Air pressure turns into torque at this part: a single blade that swings in a round chamber and drives the shaft.

The shaft offers a seat of 17.4 mm across six flats, corners turned to 19.4 mm, with a seventh flat opposite the blade so that it fits one way only. The chamber has a radius of 41.5 mm and a height of 27, with 7 mm corners. A fixed barrier seals on the hub at a radius of 13.5 mm.

Rubber lips will be moulded round the blade's edge and need about 2.5 mm there, plus a ring at each end of the hub, 1.5 mm high. At the ends of the swing a wall comes within 11 mm of the blade's middle plane near the hub, and 10 mm at the tip.

Pressure is 8 bar, from alternate sides, three cycles a second. There must be no play on the shaft. 10,000 a year.

The blade is a cantilever: 0.8 MPa on 27 mm of height and 28 mm of length bends its root with 8.5 N m. The room beside it allows depth, so I use that and not a thick plate, which would also sink in the mould.

A web of 4.4 mm carries the sealing edge. A 3 mm gusset at mid height spreads towards the hub, with 2.6 mm flanges along its edges. This I beam is about 18 mm deep at the root and sees some 14 MPa, which suits injection-moulded PA6-GF30. Its flanks stay inside the 10 and 11 mm limits.

The bore is broached after moulding, because mould draft would leave the press fit loose at one end. It is 0.08 mm tight on the flats. The web stops 2.6 mm short of floor and roof, and a tongue 1.4 mm thick and 0.7 high keys the rubber. Steps at the hub's ends seat the rings.

CAD program (CadQuery, mm):

```python
"""Vane."""

import math
import cadquery as cq

CHAMBER_R, CHAMBER_CORNER_R = 41.5, 7
FRONT_DEPTH, REAR_DEPTH = 10.5, 16.5  # the chamber's depth in each half of the housing
CHAMBER_H = (FRONT_DEPTH + REAR_DEPTH) / 2
HEX_AF = 17.4
HEX_D = 19.4
HUB_GAP = 0.3
MOULD_DRAFT = 0.6
HUB_R, HUB_RING_H, HUB_RING_R = 13.5, 1.5, 11.6
HEX_GRIP = 0.08  # interference of the hub's broached bore
WEB_T, WEB_GAP, BLADE_R = 4.4, 2.6, 41.1
TONGUE_T, TONGUE_H = 1.4, 0.7
GUSSET_ROOT, GUSSET_TIP, GUSSET_T = (8, 10), (36.5, 4.7), 3
WEB_FILLET, FLANGE_FILLET = 2, 0.8
FLANGE_T, FLANGE_H, FLANGE_END = 2.6, 10, 31  # flanges on both edges of the gusset make it an I beam


def tan(degrees):
    return math.tan(math.radians(degrees))


def turned(*points):
    """A solid of revolution about z from (radius, height) corners."""
    return cq.Workplane("XZ").polyline(points).close().revolve()


def hub_r(z):
    """The hub's radius, z from its middle."""
    return HUB_R - abs(z) * tan(MOULD_DRAFT)


def blade_plate(gap, thickness):
    """A plate of the chamber's section, gap smaller all round, from inside the hub outward."""
    return (
        cq.Workplane("XY")
        .box(BLADE_R - gap - HUB_R + 2, thickness, 2 * (CHAMBER_H - gap), centered=(False, True, True))
        .translate((HUB_R - 2, 0, 0))
        .edges("|Y and >X")
        .fillet(CHAMBER_CORNER_R - gap)
    )


def vane_beam():
    """The gusset, with a flange along each edge that rises towards the hub."""
    (x0, y0), (x1, y1) = GUSSET_ROOT, GUSSET_TIP
    profile = (
        cq.Workplane("XZ", origin=(0, 2 * y0, 0))
        .polyline([(x0, FLANGE_H), (x0, -FLANGE_H), (FLANGE_END, -GUSSET_T / 2), (FLANGE_END, GUSSET_T / 2)])
        .close()
        .extrude(2 * y0)
    )
    flange = (
        cq.Workplane("XY")
        .polyline([(x0, y0), (x0, y0 - FLANGE_T), (x1, y1 - FLANGE_T), (x1, y1)])
        .close()
        .extrude(FLANGE_H, taper=2 * MOULD_DRAFT)
        .mirror("XY", union=True)
        .intersect(profile)
    )
    gusset = (
        cq.Workplane("XY")
        .polyline([(x0, -y0), (x1, -y1), (x1, y1), (x0, y0)])
        .close()
        .extrude(GUSSET_T / 2, taper=2 * MOULD_DRAFT)
        .mirror("XY", union=True)
    )
    return gusset.union(flange).union(flange.mirror("XZ"))


def on_hub(e):
    """Whether an edge lies on the hub's outside, on the blade's side."""
    points = [e.positionAt(t) for t in (0, 0.5, 1)]
    return all(p.x > 0 and abs(math.hypot(p.x, p.y) - hub_r(p.z)) < 0.01 for p in points)


def vane_body():
    """Hub with a step at each end for the seal's rings, and the blade with its beam and the tongue that keys the seal."""
    blade = (
        cq.Workplane("XY")
        .rect(3 * CHAMBER_R, WEB_T)
        .extrude(CHAMBER_H, taper=MOULD_DRAFT)
        .mirror("XY", union=True)
        .intersect(blade_plate(WEB_GAP, 2 * WEB_T))
    )
    step, end = CHAMBER_H - HUB_RING_H, CHAMBER_H - HUB_GAP
    half = [(hub_r(step), step), (HUB_RING_R, step), (HUB_RING_R, end), (0, end)]
    body = turned(*[(r, -z) for r, z in reversed(half)], (HUB_R, 0), *half)
    body = body.union(vane_beam()).union(blade)
    for radius, y0, y1 in ((WEB_FILLET, 0, WEB_T), (FLANGE_FILLET, WEB_T, HUB_R)):
        body = (
            body.edges()
            .filter(on_hub)
            .filter(lambda e: abs(e.positionAt(0).z - e.positionAt(1).z) > GUSSET_T and y0 < abs(e.positionAt(0.5).y) < y1)
            .fillet(radius)
        )
    return body.union(blade_plate(WEB_GAP - TONGUE_H, TONGUE_T))


def hub_bore():
    """The vane's seat, with a seventh flat across from the blade."""
    across = HEX_AF - HEX_GRIP
    base = cq.Workplane("XY", origin=(0, 0, -CHAMBER_H))
    return (
        base.polygon(6, across / math.cos(math.radians(30)))
        .extrude(2 * CHAMBER_H)
        .intersect(base.circle((HEX_D - HEX_GRIP) / 2).extrude(2 * CHAMBER_H))
        .intersect(cq.Workplane("XY").box(2 * across, 2 * across, 2 * CHAMBER_H).translate((across / 2, 0, 0)))
    )


result = vane_body().cut(hub_bore())
```
